- The pivot on a step ladder's rear leg for a flat link that pushes the leg out and then holds it.
- Leg: aluminium tube with a flat side, wall 1.4 mm, closed to tools from behind. It has a 4.9 mm hole at the pivot. Two grooves, 1.2 mm wide and 0.3 mm deep, run along that side, 6.5 mm to each side of the hole's centre.
- Link: steel, 2 mm thick before coating, with a 7.3 mm hole. Its near face must run 3 mm off the leg's side.
- The link must turn freely after everything is tightened, and must not come off.
- Load: about 420 N across the pivot, from the link.
- Indoors, no lubrication after assembly.
- Two per ladder: 120,000 a year.

One round piece does three jobs: it spaces the link off the leg, gives it a journal, and takes the clamping force so that the link doesn't. It is cold headed from C10C wire, which suits a small round part at this number, and zinc plated.

The flange is 3 mm thick, the distance asked for, and 14 mm across. The link pulls about 4 mm off the leg's side, so it tries to tip the collar; the wide seat reaches at least 5.9 mm from the rivet's axis, up to the leg's grooves, and keeps the rivet's share to 420 × 4 / 5.9 = 285 N at most.

The journal is 7 mm across and 2.5 mm long, 0.5 mm more than the bare link, so the link stays free under its coat. A 4.9 mm bore takes a 4.8 mm blind rivet, set from the open side, whose head keeps the link on. The flange's edges have a 0.3 mm chamfer.

The model, in CadQuery:

```python
"""Spreader collar. A blind rivet clamps its wide flange to the leg, and the spreader turns on its journal, under the rivet's head. The leg's side is at z = 3, and the journal points to -z."""

import cadquery as cq

SPREADER_T = 2
JOURNAL_D = 7
END_PLAY = 0.5
COLLAR_D, COLLAR_L, COLLAR_EDGE = 14, 3, 0.3  # the spreader's pivot on the leg
JOURNAL_L = SPREADER_T + END_PLAY
BIG_RIVET_HOLE = 4.9

collar = (
    cq.Workplane("XY")
    .circle(COLLAR_D / 2)
    .extrude(COLLAR_L)
    .edges("%CIRCLE")
    .chamfer(COLLAR_EDGE)
    .faces("<Z")
    .workplane()
    .circle(JOURNAL_D / 2)
    .extrude(JOURNAL_L)
    .faces("<Z")
    .workplane()
    .hole(BIG_RIVET_HOLE)
)

result = collar
```
